- A hollow shaft in a painting robot's wrist. It takes torque from a ring gear to a bevel gear whose axis stands at 70° to its own.
- Datum: the crossing of the two axes. Distances run back along this part's axis.
- Mating bevel: 60 teeth, module 2, face 8 mm; ratio 1:1.
- Ring gear: seats on an 86 mm spigot and a face at 120 mm; eight M4 screws on a 77 mm circle.
- Outer ball bearing, 90 × 106 × 8 mm, from 57 to 65 mm.
- Inner ball bearing, 65 × 80 × 7 mm, from 40 to 47 mm. It carries another sleeve, 65 mm in diameter, that runs right through.
- Room: 124 mm diameter up to 56 mm; 94 mm from 66 mm on.
- Peak 91 N m, reversing. Greased. 100 a year.

Gear and shaft are one piece, because there is no room for a joint between two bearings and an inner sleeve. It is turned from 42CrMo4 bar; then the teeth are milled and hardened. Both bearing seats are turned with an allowance and ground last, as hardening can distort them by more than their fits allow.

At 1:1 and 70° both pitch cones are (180 − 70) / 2 = 55°. The 60 teeth have a stub form and reach 121.8 mm diameter, just over 1 mm clear of the room all round.

Behind the gear a seat of 90.01 mm takes the outer bearing with a light press. The inner bearing slides into a bore under the teeth, against a shoulder. Beyond it the bore is 67 mm, 1 mm clear of the inner sleeve all round.

The tail is 86 mm outside. That leaves a 9.5 mm wall, and the M4 threads for the ring gear sit near its middle.

The part in FreeCAD (millimetres):

```python
"""J5 sleeve."""

import math
import FreeCAD as App
import Part
from FreeCAD import Vector

WRIST_ANGLE = 70  # between neighbouring wrist axes
TIGHT, SLIDING = 0.005, 0.008  # on the radius: one ring of a ball bearing is pressed (k5, M6), the other slides (g5, H6); crossed rollers slide and are clamped
PITCH = {3: 0.5, 4: 0.7, 5: 0.8, 6: 1, 8: 1.25, 10: 1.5, 12: 1.75, 16: 2}


def sin(angle):
    return math.sin(math.radians(angle))


def cos(angle):
    return math.cos(math.radians(angle))


def tan(angle):
    return math.tan(math.radians(angle))


def polar(r, angle):
    return r * cos(angle), r * sin(angle)


def circle_of(count, d, start=0):
    return [polar(d / 2, start + 360 * k / count) for k in range(count)]


def outline(*corners):
    """A face through corners (radius, z); a third number rounds the corner, or chamfers it if negative."""
    points, ends = [Vector(c[0], 0, c[1]) for c in corners], []
    for k, (p, corner) in enumerate(zip(points, corners)):
        size = corner[2] if len(corner) > 2 else 0
        back, on = (points[k - 1] - p).normalize(), (points[(k + 1) % len(points)] - p).normalize()
        half = back.getAngle(on) / 2
        leg = size / math.tan(half) if size > 0 else -size
        crest = p + (back + on).normalize() * (size / math.sin(half) - size) if size > 0 else None
        ends.append((p + back * leg, crest, p + on * leg))
    edges = []
    for (start, crest, end), following in zip(ends, ends[1:] + ends[:1]):
        if not start.isEqual(end, 1e-7):
            edges.append((Part.LineSegment(start, end) if crest is None else Part.Arc(start, crest, end)).toShape())
        if not end.isEqual(following[0], 1e-7):
            edges.append(Part.LineSegment(end, following[0]).toShape())
    return Part.Face(Part.Wire(edges))


def turned(section):
    """Revolves a half section (radius, z) about z."""
    return section.revolve(Vector(0, 0, 0), Vector(0, 0, 1), 360)


def tapped(points, z, m, length, grip):
    """The threaded holes for screws at `points`, from z down."""
    thread = math.ceil(length - grip + 2 * PITCH[m])
    depth = math.ceil(thread + 2 * PITCH[m])
    r, core = m / 2, round(m - PITCH[m], 1) / 2
    hole = turned(outline((0, 0.5), (r, 0.5), (r, -thread), (core, -thread), (core, -depth), (0, -depth - core * tan(31))))
    return [hole.translated(Vector(x, y, z)) for x, y in points]


PRESSURE_ANGLE = 20
BEVEL_THINNED = 0.05


def half_tooth(module, teeth, thinned, r):
    """Half the angle that an involute tooth fills at radius r."""
    pitch_r = module * teeth / 2
    roll = math.acos(min(pitch_r * cos(PRESSURE_ANGLE) / r, 1))
    return math.degrees((math.pi * module / 2 - thinned) / (2 * pitch_r) + tan(PRESSURE_ANGLE) - math.radians(PRESSURE_ANGLE) - math.tan(roll) + roll)


BEVEL_MODULE, BEVEL_FACE, BEVEL_CONE = 2, 8, (180 - WRIST_ANGLE) / 2  # straight stub teeth
BEVEL_ADDENDUM, BEVEL_DEDENDUM = 0.8 * BEVEL_MODULE, 1.05 * BEVEL_MODULE
BIG_BEVEL = 60


def bevel_point(teeth, height, inward=0):
    """Radius and distance from the apex, `height` above the pitch cone at the heel, carried `inward` toward the apex."""
    r = BEVEL_MODULE * teeth / 2
    share = 1 - inward * sin(BEVEL_CONE) / r
    return (r + height * cos(BEVEL_CONE)) * share, (r / tan(BEVEL_CONE) - height * sin(BEVEL_CONE)) * share


def bevel_flank(teeth, height, side, inward=0):
    """A point on a flank of the tooth gap that is centred on x, in the plane square to the pitch cone there."""
    virtual = teeth / cos(BEVEL_CONE)
    half_gap = 180 / teeth - half_tooth(BEVEL_MODULE, virtual, BEVEL_THINNED, BEVEL_MODULE * virtual / 2 + height) / cos(BEVEL_CONE)
    r, z = bevel_point(teeth, height, inward)
    point = Vector(*polar(r, side * half_gap), z)
    distance = BEVEL_MODULE * teeth / 2 / sin(BEVEL_CONE) - inward
    return point * (distance / (point.x * sin(BEVEL_CONE) + point.z * cos(BEVEL_CONE)))  # flanks run straight to the apex


def bevel_web(teeth):
    return round(bevel_point(teeth, -BEVEL_DEDENDUM, BEVEL_FACE)[1] + 0.3, 1)


def bevel_rim(teeth, back):
    """The blank's corners from its web over toe and heel to its back face."""
    toe, heel = [tuple(round(v, 2) for v in bevel_point(teeth, BEVEL_ADDENDUM, inward)) for inward in (BEVEL_FACE, 0)]
    return [(toe[0] - 2, bevel_web(teeth)), toe, heel, (heel[0], back, -0.5)]


def bevel_gaps(teeth):
    ends = []
    for inward in (-5, BEVEL_FACE + 1):
        left, right = [[bevel_flank(teeth, h, side, inward) for h in (-BEVEL_DEDENDUM, 0, BEVEL_ADDENDUM + 0.3)] for side in (1, -1)]
        ends.append(Part.Wire([Part.Arc(*left).toShape(), Part.LineSegment(left[2], right[2]).toShape(),
                               Part.Arc(*right[::-1]).toShape(), Part.LineSegment(right[0], left[0]).toShape()]))
    gap = Part.makeLoft(ends, True, True)
    return [gap.rotated(Vector(0, 0, 0), Vector(0, 0, 1), 360 * k / teeth) for k in range(teeth)]


BEVEL_BEARING_OUTSIDE = 80  # thin section bearing 61713, 65 x 80 x 7
BIG_WEB = bevel_web(BIG_BEVEL)
BEVEL_SEAT_R = BEVEL_BEARING_OUTSIDE / 2 + SLIDING

section = outline((BEVEL_SEAT_R, BIG_WEB, -0.3), *bevel_rim(BIG_BEVEL, 48), (47.5, 48, 1), (47.5, 57), (45 + TIGHT, 57), (45 + TIGHT, 66, -0.6),
                  (42.99, 66), (42.99, 120, -0.6), (33.5, 120, -0.5), (33.5, 48), (37.5, 48), (37.5, 47), (BEVEL_SEAT_R, 47))

gear = turned(section)
gear = gear.cut(tapped(circle_of(8, 77), 120, 4, 16, 9))
gear = gear.cut(bevel_gaps(BIG_BEVEL))

result = gear
Part.show(result)
```
